- Joins the last reducer of a palletizing robot to whatever gripper the user fits.
- Below: a face to ISO 9409-1-125-6-M10, with 80 mm pilot, six M10 and one 10 mm dowel on a 125 mm circle.
- Above: the reducer's turning output, 146 mm across for its first 5 mm and then widening to 172 mm, with twelve M8 threads on 125 mm at 15°, 45° and so on. An 8 mm grease outlet, with an O-ring let into the output's face round it, lies at 60° and a 10 mm locating-pin hole at 240°, on the same circle.
- A tube flange 78 mm across and 6 mm thick hangs below the output's middle; air and signal lines come down its 36 mm bore.
- The reducer's fixed case begins 8 mm above the output's face.
- Load: 220 kg hanging, 2,000 N m of peak torque.
- Old grease must be drained without removing the gripper. The axis needs a 6 mm gauge hole for zeroing, in line with the one at 180° in the fixed wrist housing above.
- One per robot, 400 a year.

Both bolt patterns share the 125 mm circle, so the angles do the sorting. The M10 threads sit between pairs of M8 screws, 15° from each, and the dowel, grease way and locating pin use the free places at multiples of 60°.

The M8 heads are sunk from below so that the tool face stays flat. Of class 12.9 and at about 28 kN each, with a friction of 0.15, the twelve screws hold 12 x 28 x 0.15 x 0.0625 = 3.15 kN m. The pin therefore only sets the angle; it is a diamond pin, relieved along the radius, so that it does not fight the rim. Screws of class 8.8, at about 17 kN, would hold only 1.9 kN m and slip at the peak.

The body is 160 mm across and 35 mm thick. That leaves about 8 mm of metal above the M10 holes. A rim 4 mm higher centres the 146 mm output, and stays 1 mm below the output's wider part and 4 mm below the fixed case. An 82 mm recess takes the tube's flange, and a 40 mm bore passes the lines.

Grease runs down an 8 mm way to a plug in the outer edge, 20 mm above the tool face. The gauge hole is there too, at 180°.

C45, turned from a slug, drilled in a jig and blackened, gives strong threads for repeated gripper changes.

The part in CadQuery (millimetres):

```python
"""Tool flange. z = 0 is the tool face, and the reducer's output bears at z = 35. Angles run anticlockwise from the tool's dowel, seen from above."""

import math
import cadquery as cq

LEAD_IN = 1
GREASE_PORT_D, GREASE_PORT_DRILL = 10, 9  # for the taper threads of DIN 71412 and DIN 906, M10x1, which are set with thread sealant and need no seat
GREASE_WAY = 8
ZERO_HOLE = 6  # one each side of a driven joint: the two pins of the mastering gauge go in only at its zero
J4_ZERO = 180
J4_FOOT, J4_HUB_CIRCLE, J4_DRAIN, J4_DOWEL = 146, 125, 60, 240
CARRIER_PIN_D, CARRIER_PIN_SHANK = 10, 11
TUBE_FLANGE_D = 78
TUBE_FLANGE = 6
# ISO 9409-1-125-6-M10
OUTER, THICK, CIRCLE, SCREWS = 160, 35, 125, 6
PILOT, PILOT_DEEP, DOWEL, BORE = 80, 8, 10, 40


def drilled(d, deep, tap=0, thread=0, ream=0):
    """What a drill takes away, down from the origin, with its point and its tapped or reamed mouth."""
    mouth = [(d / 2, 0.3)]
    if tap:
        mouth = [(d / 2, -thread), (tap / 2, -thread), (tap / 2, 0.3)]
    if ream:
        mouth = [(ream / 2, -deep), (ream / 2, 0.3)]
    point = d / 2 / math.tan(math.radians(59))
    profile = [(0, -deep - point), (d / 2, -deep), *mouth, (0, 0.3)]
    return cq.Workplane("XZ").polyline(profile).close().revolve(360, (0, 0, 0), (0, 1, 0)).val()


def rim(angle):
    """A workplane on the rim, facing outwards."""
    x, y = math.cos(math.radians(angle)), math.sin(math.radians(angle))
    return cq.Workplane(cq.Plane((OUTER / 2 * x, OUTER / 2 * y, 20), (0, 0, -1), (x, y, 0)))


tool_face = cq.Workplane(cq.Plane((0, 0, 0), (1, 0, 0), (0, 0, -1)))
reducer_face = cq.Workplane("XY", origin=(0, 0, THICK))

top = THICK + 4
tube_seat = THICK - TUBE_FLANGE - 1
tube_r = (TUBE_FLANGE_D + 4) / 2

# The half section, with its chamfers
flange = (
    cq.Workplane("XZ")
    .polyline([
        (PILOT / 2, LEAD_IN), (PILOT / 2 + LEAD_IN, 0),
        (OUTER / 2 - 1, 0), (OUTER / 2, 1),
        (OUTER / 2, top - 1), (OUTER / 2 - 1, top),
        (J4_FOOT / 2 + LEAD_IN, top), (J4_FOOT / 2, top - LEAD_IN),
        (J4_FOOT / 2, THICK), (tube_r, THICK),
        (tube_r, tube_seat), (BORE / 2, tube_seat),
        (BORE / 2, PILOT_DEEP + 2), (BORE / 2 + 2, PILOT_DEEP),
        (PILOT / 2, PILOT_DEEP),
    ])
    .close()
    .revolve(360, (0, 0, 0), (0, 1, 0))
)

# M8 screws into the reducer, their heads flush with the tool face
flange = flange.copyWorkplane(tool_face).polarArray(J4_HUB_CIRCLE / 2, 15, 360, 12).cboreHole(9, 15, 8)

# The tool's M10 screws and its dowel
tool_screw = drilled(8.5, 24.5, tap=10, thread=20)
flange = (
    flange.copyWorkplane(tool_face)
    .polarArray(CIRCLE / 2, 30, 360, SCREWS)
    .cutEach(lambda loc: tool_screw.moved(loc), True)
)
tool_dowel = drilled(DOWEL - 0.2, 14, ream=DOWEL)
flange = (
    flange.copyWorkplane(tool_face)
    .pushPoints([(CIRCLE / 2, 0)])
    .cutEach(lambda loc: tool_dowel.moved(loc), True)
)

# Down from the carrier's grease way, out to the plug, and the dowel's hole
grease_port = drilled(GREASE_PORT_DRILL, 21, tap=GREASE_PORT_D, thread=11)
flange = (
    flange.copyWorkplane(rim(J4_DRAIN))
    .pushPoints([(0, 0)])
    .cutEach(lambda loc: grease_port.moved(loc), True)
)
grease_way = drilled(GREASE_WAY, 15)
flange = (
    flange.copyWorkplane(reducer_face)
    .polarArray(J4_HUB_CIRCLE / 2, J4_DRAIN, 360, 1)
    .cutEach(lambda loc: grease_way.moved(loc), True)
)
carrier_dowel = drilled(CARRIER_PIN_D - 0.2, CARRIER_PIN_SHANK, ream=CARRIER_PIN_D)
flange = (
    flange.copyWorkplane(reducer_face)
    .polarArray(J4_HUB_CIRCLE / 2, J4_DOWEL, 360, 1)
    .cutEach(lambda loc: carrier_dowel.moved(loc), True)
)

# The mastering gauge's hole
zero_hole = drilled(ZERO_HOLE - 0.2, 9 - 0.3, ream=ZERO_HOLE)
flange = (
    flange.copyWorkplane(rim(J4_ZERO))
    .pushPoints([(0, 0)])
    .cutEach(lambda loc: zero_hole.moved(loc), True)
)

result = flange
```
